Insulate one tooth of a twelve-tooth, 200 V motor stator and carry its coil of 41 turns of 0.57 mm wire; 240,000 are needed a year, flame-rated, and they end up potted in epoxy. Measured from the motor's axis and the middle of the stack, the tooth is 4 mm wide and 29.15 mm long, free from its shoe at radius 16.4 to the yoke at 25.2, with neighbours every 30°, and the part goes on from outside before the yoke slides over from the other end. Two 1 mm solder pins, 5.2 mm long with a 0.7 mm waist, stand at radius 24.6 and 2.2 mm to each side, and reach through a 1.6 mm circuit board whose near face lies 20.65 mm from the middle, inside a housing of radius 26.4.

Thin insulation leaves room for copper, so the walls are about 0.8 mm, moulded in glass-filled, flame-rated PBT.

The window is 4.2 mm wide at the yoke end and 4.34 at the shoe end. That 0.5° of draft frees the tool's slide and also leads the bobbin onto the tooth. Lengthwise it leaves 0.4 mm at each end, for a stack that varies by a sheet.

The cheeks stand 6.3 mm apart, which takes eleven wires of 0.57 side by side. They widen with the slot and stop 0.15 mm short of its middle, so neighbours do not touch. The mould parts across the winding room, and the cheeks are drafted both ways from there.

At one end a post 6.8 mm wide holds both pins. They are moulded in 2.2 mm deep, and the plastic locks round their waists. A 0.8 mm standoff carries the board, so the wire wraps have room under it and the pins pass it by 0.6 mm for solder.

The model, in CadQuery:

```python
"""Bobbin."""

from math import pi, radians, tan
import cadquery as cq

DRAFT = 0.5  # long walls and mouldings
VARNISH = 0.01  # insulating and bonding coat between two laminations
SLOTS = 12
SHEET, SHEETS = 0.35, 81  # stacked to height: a sheet more or less makes up for the strip's thickness
TOOTH_W = 4
STACK_L = (SHEET + VARNISH) * SHEETS - VARNISH
BOBBIN_T, BOBBIN_PLAY, STACK_PLAY = 0.8, 0.1, 0.4
BOBBIN_IN, BOBBIN_OUT = 16.5, 24.4  # along the tooth
CHEEK_GAP, CHEEK_PROUD = 0.15, 0.1
POST_W, POST_OUT, POST_L, POST_PROUD = 6.8, 25.65, 3, 0.7
STANDOFF_W, STANDOFF_H = 1.2, 0.8
PIN_D, PIN_WAIST, PIN_L, PIN_SUNK, PIN_R, PIN_SIDE = 1, 0.7, 5.2, 2.2, 24.6, 2.2
COIL_IN, COIL_OUT = BOBBIN_IN + BOBBIN_T, BOBBIN_OUT - BOBBIN_T
BARREL_W = TOOTH_W + 2 * (BOBBIN_PLAY + BOBBIN_T)
BARREL_L = STACK_L + 2 * (STACK_PLAY + BOBBIN_T)
half_slot = lambda r: r * tan(pi / SLOTS) - CHEEK_GAP
coil_build = lambda r: half_slot(r) - BARREL_W / 2
CHEEK_END = BARREL_L / 2 + coil_build(COIL_OUT) + CHEEK_PROUD  # from the middle of the stack
POST_END = CHEEK_END + POST_PROUD


def slope(length, angle):
    return length * tan(radians(angle))


def half_section(*points):
    """A face through (radius, z) points, to revolve about z."""
    return cq.Workplane("XZ").polyline(points).close()


def bobbin_skin():
    """A bobbin without its holes: the tooth runs along +x, and z = 0 is the middle of the stack."""
    skin = (
        cq.Workplane("YZ")
        .workplane(offset=COIL_IN - 0.1)
        .rect(BARREL_W, BARREL_L)
        .extrude(COIL_OUT - COIL_IN + 0.2)
        .edges("|X")
        .fillet(BOBBIN_T)
    )
    for way in (1, -1):  # drafted to both sides of the parting
        flat = cq.Plane(origin=(0, 0, 0), xDir=(1, 0, 0), normal=(0, -way, 0))
        for r, end in ((BOBBIN_IN, CHEEK_END - 1), (COIL_OUT, CHEEK_END)):  # the two cheeks
            cheek = (
                cq.Workplane(flat)
                .center(r + BOBBIN_T / 2, 0)
                .rect(BOBBIN_T, 2 * end)
                .extrude(half_slot(r), taper=DRAFT)
            )
            skin = skin.union(cheek)
        post = (  # the post for the two pins
            cq.Workplane(flat)
            .center((COIL_OUT + POST_OUT) / 2, way * (POST_END - POST_L / 2))
            .rect(POST_OUT - COIL_OUT, POST_L)
            .extrude(POST_W / 2, taper=DRAFT)
        )
        skin = skin.union(post)
    standoff = (  # the board stands on this
        cq.Workplane("XY")
        .box(STANDOFF_W, STANDOFF_W, STANDOFF_H + 0.1, centered=(True, True, False))
        .translate((PIN_R, 0, POST_END - 0.1))
    )
    return skin.union(standoff)


def bobbin_window():
    grow = slope(BOBBIN_OUT - BOBBIN_IN, DRAFT)
    return (
        cq.Workplane("YZ")
        .workplane(offset=BOBBIN_IN)
        .rect(TOOTH_W + 2 * (BOBBIN_PLAY + grow), STACK_L + 2 * (STACK_PLAY + grow))
        .extrude(BOBBIN_OUT - BOBBIN_IN, taper=DRAFT)
    )


def make_coil_pin():
    """The bobbin is moulded round its waist."""
    r = PIN_D / 2
    return half_section(
        (0, 0), (r, 0), (r, 0.5), (PIN_WAIST / 2, 0.7), (PIN_WAIST / 2, 1.3),
        (r, 1.5), (r, PIN_L - 0.15), (r - 0.15, PIN_L), (0, PIN_L),
    ).revolve(360, (0, 0, 0), (0, 1, 0))


def bobbin_pins():
    return [make_coil_pin().translate((PIN_R, y, POST_END - PIN_SUNK)) for y in (-PIN_SIDE, PIN_SIDE)]


bobbin = bobbin_skin().cut(bobbin_window())
for pin in bobbin_pins():
    bobbin = bobbin.cut(pin)

result = bobbin
```
